- Drives a toy quadcopter's rotor at 1/2.6 of motor speed.
- Heights in mm above the shoulder of the rotor shaft.
- Shaft: knurled seat 1.1 across above the shoulder, ending at 3.2. The propeller's hub (4.3 across) must find a stop at 3.4.
- Upper bush: bronze, 2.5 across, bore 1.5, top face at -0.15. If the rotor sinks, the wheel may run on this face only.
- Mating pinion: nylon, 10 teeth, module 0.3, 20°, profile shift +0.25, axis 5.4 away, toothed from 0.05 to 4.05. The wheel is pushed down into mesh with it.
- Housing opening round the wheel: 9.15 across.
- Torque: 1.9 mN m rated, 4.9 stalled, up to about 21 in a blade strike. Full speed 11,700 rpm.
- Open to dust, with a dab of grease.
- 400,000 a year, four to a craft.

Ratio and centre distance settle the teeth: 26 of module 0.3, with a shift of -0.25 to match the pinion. Over the tips the wheel is 8.25 mm. Acetal runs well on nylon with little grease, and moulding forms teeth and bore together, so they stay concentric.

The teeth are 2.6 mm wide. A strike of 21 mN m puts 21 / 3.9 = 5.4 N on one tooth, or 5.4 / (2.6 x 0.3 x 0.18) = 38 MPa. The form factor is only 0.18, because the negative shift and the thinning leave a tooth about 0.43 mm thick at its root. Acetal yields at about 65 MPa, so the tooth holds. The teeth are thinned by 0.06 mm for backlash, and chamfered at the lower end so that they find the pinion.

A groove from below leaves a 0.9 mm web between rim and hub. Walls of similar thickness shrink alike and keep the wheel round.

The 1.05 mm bore is pressed on the knurl over about 3 mm. Below, a 2.2 mm boss touches the bush and nothing else; above, a 3.4 mm hub stops the propeller.

CAD program (CadQuery, mm):

```python
"""Gear wheel. From the underside of its teeth; the boss below them runs on the upper bush."""

import math
import cadquery as cq

MODULE = 0.3
WHEEL_TEETH = 26
SHIFT = 0.25
DEDENDUM = 1.4
WHEEL_THIN = 0.06
ROOT_R, TOOTH_LEAD = 0.1, 0.35  # root radius; chamfer on the ends that slide into mesh
WHEEL_R = MODULE * (WHEEL_TEETH / 2 + 1 - SHIFT)
TIGHT = 0.05
WHEEL_BOSS, WHEEL_W, WHEEL_HUB_D, WHEEL_HUB, WHEEL_WEB = 0.3, 2.6, 3.4, 0.5, 0.9
SEAT_D = 1.1
HEAD_D = 2.2


def gear_outline(teeth, shift, thin):
    """Involute teeth of 20 degrees with rounded roots, one of them on +x."""
    pitch = MODULE * teeth / 2
    base, root, tip = pitch * math.cos(math.radians(20)), pitch - MODULE * (DEDENDUM - shift), pitch + MODULE * (1 + shift)
    thick = MODULE * (math.pi / 2 + 2 * shift * math.tan(math.radians(20))) - thin

    def involute(r):
        angle = math.acos(min(base / r, 1))
        return math.tan(angle) - angle

    def point(r, turn, side):
        angle = math.radians(turn) + side * (thick / (2 * pitch) + involute(pitch) - involute(r))
        return cq.Vector(r * math.cos(angle), r * math.sin(angle), 0)

    edges, past = [], math.degrees(ROOT_R / (root + ROOT_R))
    for turn in (360 * k / teeth for k in range(teeth)):
        for side in (-1, 1):
            foot = point(root + ROOT_R, turn, side)
            edges += [
                cq.Edge.makeTangentArc(foot, foot * -1, point(root, turn + side * past, side)),
                cq.Edge.makeLine(foot, point(base, turn, side)),
                cq.Edge.makeSpline([point(base + (tip - base) * (k / 4) ** 1.5, turn, side) for k in range(5)]),
            ]
        edges += [
            cq.Edge.makeLine(point(tip, turn, -1), point(tip, turn, 1)),
            cq.Edge.makeLine(point(root, turn + past, 1), point(root, turn + 360 / teeth - past, -1)),
        ]
    return cq.Wire.assembleEdges(edges)


out, hub, rim = WHEEL_R + 0.1, WHEEL_HUB_D / 2 - 0.2, WHEEL_R - 1.55

# the teeth's lead-in, and the hollow under the web
hollows = (
    cq.Workplane("XZ")
    .polyline([(WHEEL_R - TOOTH_LEAD, 0), (out, 0), (out, TOOTH_LEAD + 0.1)])
    .close()
    .polyline([(hub - 0.1, 0), (rim + 0.05, 0), (rim, WHEEL_W - WHEEL_WEB), (hub - 0.05, WHEEL_W - WHEEL_WEB)])
    .close()
    .revolve(360, (0, 0, 0), (0, 1, 0))
)
boss = cq.Workplane("XY").circle(HEAD_D / 2).extrude(-WHEEL_BOSS)
hub_cone = cq.Solid.makeCone(WHEEL_HUB_D / 2, WHEEL_HUB_D / 2 - 0.05, WHEEL_HUB, cq.Vector(0, 0, WHEEL_W))

wheel = (
    cq.Workplane("XY")
    .add(gear_outline(WHEEL_TEETH, -SHIFT, WHEEL_THIN))
    .toPending()
    .extrude(WHEEL_W)
    .cut(hollows)
    .union(boss)
    .union(cq.Workplane(obj=hub_cone))
    .faces("<Z")
    .workplane(origin=(0, 0, 0))
    .cskHole(SEAT_D - TIGHT, SEAT_D + 0.06, 30)
)

result = wheel
```
